Two spots on the outer face of our wall climber's left beam need a small cover each, so two a year. The beam is aluminium.

Measure from the beam's front edge. At each spot there are four M4 threads, 13 deep, in two rows at 25 and 57 from that edge, and 32 apart along the beam. At one of the spots an equipment plate, 8 thick, lies on the same face and begins at 73. A servo drive mounted on that plate overhangs your cover from 58 onward, with its back 8 above the beam's face. Nothing may touch it.

The covers carry no load. They climb with the machine, so every gram counts a little, and they must come off with a hand tool.

The tight spot sets the shape: the cover and its screws have to lie under the servo drive. A 3 mm sheet with countersunk M4 screws stays flat and leaves 5 below the drive. Ordinary screw heads, 4 high, would leave only 1. Two of the screws sit right at the drive's edge, so the drive has to be taken off before that cover.

The countersinks go 2.2 deep, so the sheet still has a straight edge under each head.

The outline is 52 square, with 10 from each screw to the edges. It ends 67 from the beam's front edge, 6 short of the equipment plate.

Aluminium 6061-T6 matches the beam, so there is no rust and no contact corrosion between the two, and a cover weighs about 21 g. It is laser-cut, drilled and tumbled, which also takes off the sharp edges.

The model, in FreeCAD:

```python
"""Beam cover. The beam's front edge lies at x = 205, its outer face at z = 0; y runs along the beam, from the cover's middle."""

import FreeCAD as App
import Part
from FreeCAD import Vector

Z = Vector(0, 0, 1)
CLEAR = {3: 3.4, 4: 4.5, 5: 5.5, 6: 6.6, 8: 9, 10: 11, 12: 13.5}  # clearance holes, ISO 273
SINK = 2.24  # countersink over thread size, ISO 10642


def grid(xs, ys):
    return [(x, y) for x in xs for y in ys]


COVER_BOLTS = grid((230, 262), (-16, 16))


def countersink(shape, m, starts, way, depth):
    sink = SINK * m / 2
    for p in starts:
        shape = shape.cut(Part.makeCylinder(CLEAR[m] / 2, depth, p, way))
        shape = shape.cut(Part.makeCone(sink, 0, sink, p, way))  # 90 degrees
    return shape


def level(points, z):
    return [Vector(x, y, z) for x, y in points]


t = 3
sunk = {4: COVER_BOLTS}
r = 2

cover = Part.makeBox(52, 52, t, Vector(220, -26, 0))
upright = [e for e in cover.Edges if abs(e.CenterOfMass.z - t / 2) < 1e-6]
cover = cover.makeFillet(r, upright)
for m, points in sunk.items():
    cover = countersink(cover, m, level(points, t), -Z, t)

result = cover
Part.show(result)
```
